Twelve coils of a servo stator are joined by four hoops of copper strip. We need one part that holds the hoops apart, guides the coils' tails to them and serves as the mould for their potting.

Datum: z = 0 is the plane of the lips of the twelve bobbins it rests on, whose outer corners lie at radius 75.85. The hoops are 1.5 thick, at mean radii 55.9 (star), 60.6, 65.3 and 70. They are 5 high, with tangs up to 7.5.

Tails of 1.7 wire rise 1.6 outside each mean radius, 7° to either side of each tooth: one to the star, one to its phase. Three leads, 4.7 in diameter with crimped ferrules of 4.9 on their inner ends, leave outward at 77°, 90° and 103°, 4.75 above the hoops' foot.

The rotor needs radius 53 free, the housing's bore is at 81, and a brake begins at z = 12. Winding temperature is 127 °C; 5,000 a year.

A ring-shaped trough does all three jobs. Its floor is 1.5 thick and its rim stands at z = 10.5, which leaves 1.5 mm to the brake and lets the resin cover the tangs by 1.5, with the notches for the leads dammed.

Low ribs, 2 high and 1.2 wide, stand inside each phase hoop with 0.15 mm of play; the trough's inner wall centres the star hoop. The ribs stop below the tangs, so the soldering places stay free and resin can flow round the copper.

Twenty-four holes of 1.9 mm pass the tails, with 0.1 mm round the wire, so little resin escapes. Three notches in the outer wall, open to the rear, let the crimped leads be laid in last. Each notch is then dammed with non-sag epoxy of class F over its full width of 4.9, from the lead up to the rim at z = 10.5, and the dams set before the pour. Without them the resin would run out above the leads, at about z = 8.6, and leave the top 0.4 mm of the tangs, which end at z = 9, bare.

A 3 mm skirt reaches down over the bobbins' outer lips and centres the tray. The walls taper from 1.5 thick at the floor to 1.2 at the rim. Glass-filled PPS stands both the soldering beside it and the running heat, and moulding forms every hole at once.

CAD program (CadQuery, mm):

```python
"""Busbar carrier. A trough that sits on the rear bobbins; low ribs centre the hoops and leave their tangs free."""

from math import cos, radians, sin
import cadquery as cq

TEETH = 12
BOBBIN_R = 75.85
WIRE_D = 1.7
TAIL_ANGLE = 7
BAR_T = 1.5
BAR_R = {"star": 55.9, "U": 60.6, "V": 65.3, "W": 70}
FORK_ANGLE = {"U": 90, "V": 103, "W": 77}  # each lead passes through the openings of the hoops outside it
FERRULE_D = 4.9
FERRULE_H = 4.75
CARRIER_T, CARRIER_H, CARRIER_PLAY, CARRIER_SKIRT, CARRIER_WALL, CARRIER_RIB = 1.5, 10.5, 0.15, 3, 1.4, (1.2, 2)
TROUGH_IN, TROUGH_OUT = BAR_R["star"] - BAR_T / 2 - CARRIER_PLAY, BOBBIN_R + CARRIER_PLAY


def polar(radius, angle):
    return radius * cos(radians(angle)), radius * sin(radians(angle))


COIL_ANGLES = {phase: [(k + 3 * n) * 360 / TEETH for n in range(TEETH // 3)] for k, phase in enumerate("UVW")}


def tail_places(phase):
    """Where a coil's start and end rise against the outside of its phase bar and of the star bar, seen along its tooth."""
    return [polar(BAR_R[bar] + (BAR_T + WIRE_D) / 2, side * TAIL_ANGLE) for bar, side in ((phase, 1), ("star", -1))]


def radial(radius, angle, z):
    """A place on the busbar ring whose z points away from the axis, and whose x runs along the shaft."""
    return cq.Plane(origin=(*polar(radius, angle), z), xDir=(0, 0, 1), normal=(*polar(1, angle), 0))


def notch(place, width):
    """A round-bottomed slot for a place from radial(), open to the rear."""
    return cq.Workplane(place).center(width, 0).slot2D(3 * width, width).extrude(2 * BAR_T, both=True)


(rib_w, rib_h), bore, rim = CARRIER_RIB, TROUGH_IN - CARRIER_WALL, TROUGH_OUT + CARRIER_WALL
carrier = (
    cq.Workplane("XZ")
    .polyline([(bore - 0.1, 0), (bore + 0.05, CARRIER_H), (TROUGH_IN - 0.15, CARRIER_H), (TROUGH_IN, CARRIER_T), (TROUGH_OUT, CARRIER_T), (TROUGH_OUT + 0.15, CARRIER_H),
               (rim - 0.05, CARRIER_H), (rim + 0.15, -CARRIER_SKIRT), (TROUGH_OUT + 0.1, -CARRIER_SKIRT), (TROUGH_OUT, 0)])
    .close()
    .revolve(360, (0, 0, 0), (0, 1, 0))
)
for phase in "UVW":
    outside = BAR_R[phase] - CARRIER_PLAY - BAR_T / 2
    carrier = carrier.union(
        cq.Workplane("XY", origin=(0, 0, CARRIER_T)).circle(outside).circle(outside - rib_w).extrude(rib_h)
    )

# Holes for the coils' tails, and notches for the leads, dammed above them with epoxy before the pour
for phase, angles in COIL_ANGLES.items():
    for angle in angles:
        carrier = carrier.cut(
            cq.Workplane("XY")
            .transformed(rotate=(0, 0, angle))
            .pushPoints(tail_places(phase))
            .circle(WIRE_D / 2 + 0.1)
            .extrude(CARRIER_H)
        )
for angle in FORK_ANGLE.values():
    carrier = carrier.cut(notch(radial(rim, angle, CARRIER_T + FERRULE_H), FERRULE_D))

result = carrier
```
